Two floor stands carry the beam of a stone saw. Each stand ends in a level rectangular frame, 530 x 740 mm over its outside, and this part is one of its 530 mm sides. It meets the two long sides at right angles.

A 20 mm deck plate lies on the frame. Three legs end 120 mm below the plate's underside, centred 60, 264 and 469 mm from one end. One foot of the beam presses on the plate with up to 21 kN, between 80 and 180 mm inside this side's outer face. The stand gets wet. The shop needs 400 a year.

The part bridges the gaps between three legs, whose middles are about 205 mm apart. If it took the whole 21 kN midway between two of them, the moment would be 21 x 0.205 / 4 = 1.1 kN m.

A mild steel channel, 120 x 55 x 6 mm, fills the 120 mm between legs and plate. Standing on edge it has a section modulus of about 46,000 mm³, so the stress is near 23 N/mm². Its flat back faces outward. The upper flange gives the plate a 55 mm ledge, and the lower one gives the legs a seat.

Both ends are sawn at 45 degrees, so the length is 530 mm outside and 420 inside. Mitred corners leave no open channel end to collect slurry, and they give a straight seam for welding. Sawing is the only work on the piece.

The part in build123d (millimetres):

```python
"""Short top rail, drawn on end: z runs along its length, the flat back lies on y = 0 and the flanges stand toward +y. In the stand it lies level."""

import math
from collections import namedtuple
from build123d import *

RIGHT = (1, 0, 0)
BACK = (0, 1, 0)
UP = (0, 0, 1)
DOWN = (0, 0, -1)
STAND_H = 1840
STAND_TOP, STAND_FOOT = (530, 740), (780, 1120)
CHANNEL_W, CHANNEL_H, CHANNEL_T = 120, 55, 6
STAND_PLATE_T = 20
TIE_Z, TIE_TUBE = 965, (120, 50, 4)
LEG_Z0, LEG_Z1 = CHANNEL_H, STAND_H - STAND_PLATE_T - CHANNEL_W
Member = namedtuple("Member", "place length start end tube")
LEAN_Y = (STAND_FOOT[1] - STAND_TOP[1]) / 2 / (LEG_Z1 - LEG_Z0)
LEAN_X = (STAND_FOOT[0] - STAND_TOP[0]) / (LEG_Z1 - LEG_Z0)
FRONT_IN, OUTER_IN = Vector(0, 1, -LEAN_Y).normalized(), Vector(-1, 0, -LEAN_X).normalized()


def member(a, b, inward, start=UP, end=UP, tube=False):
    """A sawn length from a to b whose section stands toward inward; start and end are the normals of its two cuts."""
    a, b = Vector(a), Vector(b)
    frame = Plane(a, x_dir=Vector(inward).cross(b - a), z_dir=b - a)
    cuts = [[round(math.degrees(math.atan(-Vector(n).dot(way) / Vector(n).dot(frame.z_dir))), 2) for way in (frame.x_dir, frame.y_dir)] for n in (start, end)]
    return Member(frame.location, math.floor((b - a).length * 100) / 100, *cuts, tube)


def on_front(share, z):
    """A point on the middle line of a leg in the front face: share is 0 at the inner leg and 1 at the outer."""
    width = STAND_FOOT[0] - (z - LEG_Z0) * LEAN_X
    return Vector(CHANNEL_W / 2 + share * (width - CHANNEL_W - 1), (z - LEG_Z0) * LEAN_Y - STAND_FOOT[1] / 2, z)


def on_outer(z):
    return Vector(STAND_FOOT[0] - (z - LEG_Z0) * LEAN_X, 0, z)


def leg(share, side=-1):
    a, b = on_front(share, LEG_Z0), on_front(share, LEG_Z1)
    return member(*((p.X, -side * p.Y, p.Z) for p in (a, b, FRONT_IN)))


def front_tie(left, right):
    flanks = [FRONT_IN.cross(on_front(s, LEG_Z1) - on_front(s, LEG_Z0)).normalized() for s in (left, right)]
    ends = [on_front(s, TIE_Z) + FRONT_IN * TIE_TUBE[1] / 2 + Vector(way * CHANNEL_W / 2 / abs(n.X), 0, 0) for s, way, n in zip((left, right), (1, -1), flanks)]
    return member(*ends, FRONT_IN, *flanks, tube=True)


def side_tie(face, inward, side=-1):
    middle = face + Vector(inward) * TIE_TUBE[1] / 2
    y = on_front(0, middle.Z).Y + CHANNEL_H / FRONT_IN.Y
    return member((middle.X, -side * y, middle.Z), (middle.X, side * CHANNEL_W / 2, middle.Z), inward, (0, -side * FRONT_IN.Y, FRONT_IN.Z), BACK, tube=True)


def frame_rails(size, inset, z, inward):
    """The short and the long rail of a mitred frame."""
    (x, y), corner = size, (inset, inset - size[1] / 2, z)
    return (member(corner, (x - inset, inset - y / 2, z), inward or BACK, (1, -1, 0), (1, 1, 0)),
            member(corner, (inset, y / 2 - inset, z), inward or RIGHT, (1, -1, 0), (1, 1, 0)))


BASE_RAILS = frame_rails(STAND_FOOT, CHANNEL_W / 2, CHANNEL_H, DOWN)
TOP_RAILS = frame_rails(STAND_TOP, 0, LEG_Z1 + CHANNEL_W / 2, None)
MEMBERS = {
    "Short base rail": BASE_RAILS[0], "Long base rail": BASE_RAILS[1], "Short top rail": TOP_RAILS[0], "Long top rail": TOP_RAILS[1],
    "Inner leg": leg(0), "Left middle leg": leg(0.5), "Right middle leg": leg(0.5, 1), "Left outer leg": leg(1), "Right outer leg": leg(1, 1),
    "Inner post": member((0, 0, LEG_Z0), (0, 0, LEG_Z1), RIGHT), "Outer post": member(on_outer(LEG_Z0), on_outer(LEG_Z1), OUTER_IN),
    "Inner front tie": front_tie(0, 0.5), "Outer front tie": front_tie(0.5, 1),
    "Inner side tie": side_tie(Vector(0, 0, TIE_Z), RIGHT), "Left side tie": side_tie(on_outer(TIE_Z), OUTER_IN), "Right side tie": side_tie(on_outer(TIE_Z), OUTER_IN, 1),
}
name = "Short top rail"

length, start, end, tube = MEMBERS[name][1:]
with BuildPart() as piece:
    with BuildSketch(Plane.XY.offset(-CHANNEL_W)):
        if tube:
            RectangleRounded(*TIE_TUBE[:2], 2 * TIE_TUBE[2])
            RectangleRounded(*(size - 2 * TIE_TUBE[2] for size in TIE_TUBE[:2]), TIE_TUBE[2], mode=Mode.SUBTRACT)
        else:
            Rectangle(CHANNEL_W, CHANNEL_H, align=(Align.CENTER, Align.MIN))
            with Locations((0, CHANNEL_T)):
                Rectangle(CHANNEL_W - 2 * CHANNEL_T, CHANNEL_H, align=(Align.CENTER, Align.MIN), mode=Mode.SUBTRACT)
    extrude(amount=length + 2 * CHANNEL_W)
    for z, cut, keep in ((0, start, Keep.TOP), (length, end, Keep.BOTTOM)):
        split(bisect_by=Plane((0, 0, z), z_dir=(*(-math.tan(math.radians(a)) for a in cut), 1)), keep=keep)

result = piece.part
```
